This compound gear is the last but one step between the motor and the legs of a walking toy. Positions are measured inward from the inner face of the gearbox wall.
- Driven by a 10-tooth pinion, module 0.5, 20°, profile shift +0.35, 11.5 mm away; its teeth lie from 3.3 to 9.2 mm.
- Drives a 38-tooth wheel, module 0.6, 20°, shift −0.35, 14.4 mm away; its teeth lie from 0.3 to 3.1 mm.
- That wheel has a hub 7.8 mm across behind its teeth, and 0.2 mm of end play each way.
- Sits on a 2 mm steel pin, which has to turn with it and has 0.2 mm of end play each way.
- A slip clutch limits the 38-tooth wheel to 0.17 N m at the most. The gear turns at about 220 rpm, greased.
- Yearly need: 100,000.

The two centre distances settle the teeth: 36 of module 0.5 on the wheel and 10 of module 0.6 on the pinion, with shifts of −0.35 and +0.35 to match their partners.

0.17 N m on a pitch radius of 11.4 mm is 15 N on a pinion tooth. The end play of the two gears can take 0.4 mm off the 2.8 mm of face in mesh. Over the 2.4 mm left, with a form factor of about 0.25, that is 15/(2.4 × 0.6 × 0.25) = 42 MPa. Acetal carries this and runs well in grease, so one moulding serves for both rings of teeth.

The pinion is 3.2 mm long and the wheel 2.2 mm wide. The wheel starts 0.4 mm behind the 38-tooth wheel, which it overlaps. The end play of the two, 0.2 mm each, can use up all of that, so their faces may touch; these are flat, greased and under no thrust, so a light rub does no harm. A recess 14 mm across and 0.9 deep in the wheel's face leaves a 1.3 mm web and a 1.2 mm rim, so that it cools evenly and stays round. The 1.94 mm bore is a press fit on the pin.

CAD program (FreeCAD, mm):

```python
"""Third gear. Its axis is z; the inner face of the gearbox wall lies at z = 13.1, and inward is toward -z."""

import FreeCAD as App
import Part
from FreeCAD import Vector
from math import acos, cos, pi, radians, sin, tan

TIGHT = 0.06
MODULE, LAST_MODULE, SHIFT, BACKLASH = 0.5, 0.6, 0.35, 0.06
PINION_TEETH = 10
THIRD_TEETH = 36
THIRD_X = (7.4, 9.6, 12.8)
GEAR_PIN_D = 2


def spur(module, teeth, shift, low, high, addendum=1.0):
    """Involute teeth between two levels, one of them on +x."""
    pitch, alpha = module * teeth / 2, radians(20)
    base, root, tip = pitch * cos(alpha), pitch + module * (shift - 1.25), pitch + module * (shift + addendum)
    start = max(base, root)

    def involute(angle):
        return tan(angle) - angle

    def half(r):
        thickness = module * (pi / 2 + 2 * shift * tan(alpha)) - BACKLASH
        return thickness / (2 * pitch) + involute(alpha) - involute(acos(min(base / r, 1)))

    def at(r, s, n):
        angle = 2 * pi * n / teeth + s * half(r)
        return Vector(r * cos(angle), r * sin(angle), low)

    edges = []
    for k in range(teeth):
        if root < start:
            edges.append(Part.LineSegment(at(root, -1, k), at(start, -1, k)).toShape())
        edges.append(Part.Arc(at(start, -1, k), at(0.6 * start + 0.4 * tip, -1, k), at(tip, -1, k)).toShape())
        edges.append(Part.LineSegment(at(tip, -1, k), at(tip, 1, k)).toShape())
        edges.append(Part.Arc(at(tip, 1, k), at(0.6 * start + 0.4 * tip, 1, k), at(start, 1, k)).toShape())
        if root < start:
            edges.append(Part.LineSegment(at(start, 1, k), at(root, 1, k)).toShape())
        edges.append(Part.LineSegment(at(root, 1, k), at(root, -1, (k + 1) % teeth)).toShape())
    return Part.Face(Part.Wire(edges)).extrude(Vector(0, 0, high - low))


low, step, high = THIRD_X
foot = Vector(0, 0, low)

gear = spur(MODULE, THIRD_TEETH, -SHIFT, low, step)
gear = gear.fuse(spur(LAST_MODULE, PINION_TEETH, SHIFT, step, high, 0.9)).removeSplitter()

recess = Part.makeCylinder(MODULE * (THIRD_TEETH - 8) / 2, 0.9, foot)
recess = recess.cut(Part.makeCylinder(4.6 / 2, step - low, foot))
gear = gear.cut(recess)
gear = gear.cut(Part.makeCylinder((GEAR_PIN_D - TIGHT) / 2, high - low, foot))

result = gear.removeSplitter()
Part.show(result)
```
